The user sets a baker's temperature with this control, by finger and thumb, over 270° between end stops. Datum: the panel's top face, on the shaft's axis; mm.

- Shaft: 6 across, 4.6 over its flat, ending 2.5 above the panel.
- A bought D-shaped spring clip, 0.3 thick and 8 long, goes between shaft and control. It ends level with the shaft's tip.
- The panel has a round well, 42.6 across and 2.6 deep, with a 12 hole in its floor.
- The thermostat's stop lug turns 7.9 below the panel's face.
- A scale surrounds the control, from radius 23.2 to 26. At zero the mark must point to −y, with the shaft's flat on the +y side.
- The shaft moves slightly along its axis as it turns, so nothing may rub on the well.
- Warm panel, greasy fingers; 100,000 a year.

A warm panel and a press-fitted clip suit glass-filled PBT, injection moulded. The gate is at the skirt's edge, hidden low in the panel's well.

The skirt is 41 mm across, 0.8 mm clear of the well all round. It sits 0.4 mm below the panel's face, which leaves 2.2 mm beneath it for the shaft's travel.

Fingers hold a bar that narrows from 7.7 mm wide at the disc to 6.1 mm at its crest, 13.5 mm above the skirt's edge. From the pointer side it climbs as a ramp with a raised frame, so the setting can be read and felt. Disc and bar are cored from below to walls of about 1.6 mm, which avoids sink marks on the visible face, except over the hub. There the bar stays about 4 mm thick between each hollow and the core above the shaft, so its flanks can sink beside the crest. A matt eroded texture on the bar makes this less visible; the first mouldings must show whether that is enough.

The hub reaches 6.1 mm below the skirt's edge, through the panel's hole and short of the stop lug. Its D-shaped bore is 0.05 mm tighter than the clip, and a cone at its mouth leads the shaft in.

The model, in CadQuery:

```python
"""Knob. z = 0 is the skirt's edge, 0.4 below the panel's top face; the pointer is at -y.

CONSOLE_Z (the panel's top face), KNOB_Z and SHAFT_Z are heights above the split between the baker's halves.
"""

import math

import cadquery as cq

CONSOLE_Z = 50.5
KNOB_Z = CONSOLE_Z - 0.4
KNOB_D = 41
KNOB_H = 4.5
BAR_W, BAR_H, BAR_NOSE, BAR_TAIL, RAMP_Y = 8.5, 13.5, 6.5, 9.5, -9
SHAFT_D, SHAFT_FLAT, SHAFT_Z, SHAFT_GRIP, KNOB_CLIP_T = 6, 4.6, 53, 8, 0.3  # 6 mm flatted thermostat shaft and its spring clip

r, wall, seat = KNOB_D / 2, 1.6, SHAFT_Z - KNOB_Z
nose, crest = cq.Vector(0, -r, BAR_NOSE), cq.Vector(0, RAMP_Y, BAR_H)

# the grip from the side: a ramp up from the pointer, then an arc
run, drop = r - RAMP_Y, BAR_H - BAR_TAIL
arc_r = (run**2 + drop**2) / (2 * drop)  # level at the crest
half = math.asin(run / arc_r) / 2
arch = (
    cq.Workplane("YZ")
    .moveTo(r, BAR_TAIL)
    .lineTo(r, 0)
    .lineTo(-r, 0)
    .lineTo(-r, BAR_NOSE)
    .lineTo(RAMP_Y, BAR_H)
    .threePointArc(
        (RAMP_Y + arc_r * math.sin(half), BAR_H - arc_r * (1 - math.cos(half))),
        (r, BAR_TAIL),
    )
    .close()
    .extrude(BAR_W, both=True)
)

hollow = (
    cq.Workplane("XY", origin=(0, (r + 3) / 2, KNOB_H - wall))
    .placeSketch(cq.Sketch().rect(BAR_W - 2.6 * wall, 12.8).vertices().fillet(1))
    .extrude(BAR_H - KNOB_H, taper=4)
)
hollows = hollow.union(hollow.translate((0, -(r + 3), 0))).intersect(
    arch.translate((0, 0, -1.15 * wall))
)

top_w = BAR_W - 2 * (BAR_H + 1) / math.tan(math.radians(85))
knob = (
    cq.Workplane("XZ")
    .polyline([(-BAR_W / 2, 0), (BAR_W / 2, 0), (top_w / 2, BAR_H + 1), (-top_w / 2, BAR_H + 1)])
    .close()
    .extrude(r, both=True)
    .intersect(cq.Workplane(obj=cq.Solid.makeCone(r - 0.2, r - 1, BAR_H + 1)))
    .intersect(arch)
)
knob = knob.edges().filter(lambda e: e.BoundingBox().zmin > KNOB_H).fillet(0.8)

disc = cq.Workplane(obj=cq.Solid.makeCone(r, r - 0.2, KNOB_H)).faces(">Z").edges().fillet(1.2)
knob = knob.union(disc)

# Cored from below, with a hub for the spring clip that grips the flatted shaft
tight = 0.05 - 2 * KNOB_CLIP_T
shaft_r = (SHAFT_D - tight) / 2
flat_y = SHAFT_FLAT - SHAFT_D / 2 - tight / 2
flat_x = math.sqrt(shaft_r**2 - flat_y**2)
shaft = (
    cq.Workplane("XY", origin=(0, 0, seat))
    .moveTo(-flat_x, flat_y)
    .threePointArc((0, -shaft_r), (flat_x, flat_y))
    .close()
    .extrude(-SHAFT_GRIP)
)
core = cq.Solid.makeCone(r - wall, r - wall - 0.2, KNOB_H - wall)
hub = cq.Solid.makeCone(4.8, 5.1, 9, pnt=cq.Vector(0, 0, KNOB_H - wall - 9))
lead_in = cq.Solid.makeCone(3.8, 3.4, 1, pnt=cq.Vector(0, 0, seat - SHAFT_GRIP - 1))
bore = cq.Solid.makeCone(1.7, 1.4, BAR_H - 1.2 * wall - seat, pnt=cq.Vector(0, 0, seat))
knob = (
    knob.cut(cq.Workplane(obj=core))
    .union(cq.Workplane(obj=hub))
    .cut(hollows)
    .cut(shaft)
    .cut(cq.Workplane(obj=lead_in))
    .cut(cq.Workplane(obj=bore))
)

# The pointer: a raised frame round a slot, on the ramp
ramp = cq.Plane(
    origin=(nose + crest) * 0.5,
    xDir=(1, 0, 0),
    normal=cq.Vector(1, 0, 0).cross(crest - nose),
)
frame = (
    cq.Sketch()
    .rect(4.8, 10.8)
    .vertices()
    .fillet(0.5)
    .reset()
    .slot(8.4 - 2.2, 2.2, angle=90, mode="s")
    .faces()
    .val()
    .moved(cq.Location(ramp) * cq.Location(cq.Vector(0, 0.5, 0)))
)
pointer = cq.Solid.extrudeLinear(frame, cq.Vector(0, 0, 0.4))

result = knob.union(cq.Workplane(obj=pointer))
```
